An outdoor pole fuse is built on a porcelain post. This part clamps the post's waist to a steel saddle behind it.

Measure from the post's axis. A groove runs round the waist, with its floor at 27 mm radius. A hard PVC sleeve of 14 mm outside and 8.4 mm bore lies in it, and is warmed and pushed over your part from one end. The saddle's outer face is 50 mm behind the axis and has two 9 mm holes, 34 mm to either side. Each takes two washers and an M8 nut, 9.8 mm in all, tightened to 4 Nm. Porcelain strays 3% in firing, which shifts the saddle by up to 1.7 mm.

When the falling fuse holder is stopped, allow 80 Nm tipping the post over the saddle's edges, 14 mm above and below the clamp's plane. This is an estimate until a drop test. Expect rain and sleet, and 20,000 a year.

The groove, sleeve and holes suggest the path: the sleeve's middle lies at 27 + 7 = 34 mm, and so do the holes. One rod can therefore run round the post and straight back through the saddle.

Bent to 34 mm, though, it would be too narrow for the largest post. There the groove's floor is at 27 × 1.03 = 27.8 mm, or 55.6 mm across, while the sleeve would leave 54 mm between the legs, and 54.4 mm with its play on the rod. Forcing it 1.2 mm wider would bend the rod for good and splay its legs. The bend's radius is therefore 35 mm, which leaves 56 mm. The legs then stand 1 mm outside the middles of the saddle's holes, which have only 0.5 mm of play round the rod, so I ask the saddle's designer to move the holes from 34 to 35 mm as well.

It is 8 mm mild steel S235, threaded at both ends while straight, then bent and coated with zinc flake. The coating is thin enough to leave the threads free.

The tipping load decides whether M8 is enough. 80,000/14 = 5.7 kN, or 2.9 kN in each leg. On the thread's 36.6 mm² that is 78 MPa, a third of yield. Tightening to 4 Nm gives about 4/(0.2 × 0.008) = 2.5 kN a leg. That is less than the tipping load: above 2 × 2.5 × 14 = 70 Nm, one edge of the saddle parts from the post for a moment. The rod bears this, but the drop test must also show that the clamp stays tight.

The legs are 66 mm long. As the bend is 1 mm wider than the sleeve's path, the nuts draw it 1 mm further back. About 7 mm stands out beyond them, and over 5 mm remains on the largest post. The rod keeps one diameter throughout, so the sleeve passes over it, and 0.8 mm chamfers help the sleeve and nuts to start.

CAD program (CadQuery, mm):

```python
"""U-bolt."""

import cadquery as cq

U_D = 8
U_R = 35  # 1 mm wider than the sleeve's path, for porcelain fired 3% large
U_LEG = 66

path = (
    cq.Workplane("XY")
    .moveTo(-U_LEG, -U_R)
    .lineTo(0, -U_R)
    .threePointArc((U_R, 0), (0, U_R))
    .lineTo(-U_LEG, U_R)
)

result = (
    cq.Workplane("YZ", origin=(-U_LEG, -U_R, 0))
    .circle(U_D / 2)
    .sweep(path)
    .faces("<X")
    .edges()
    .chamfer(U_D / 10)
)
```
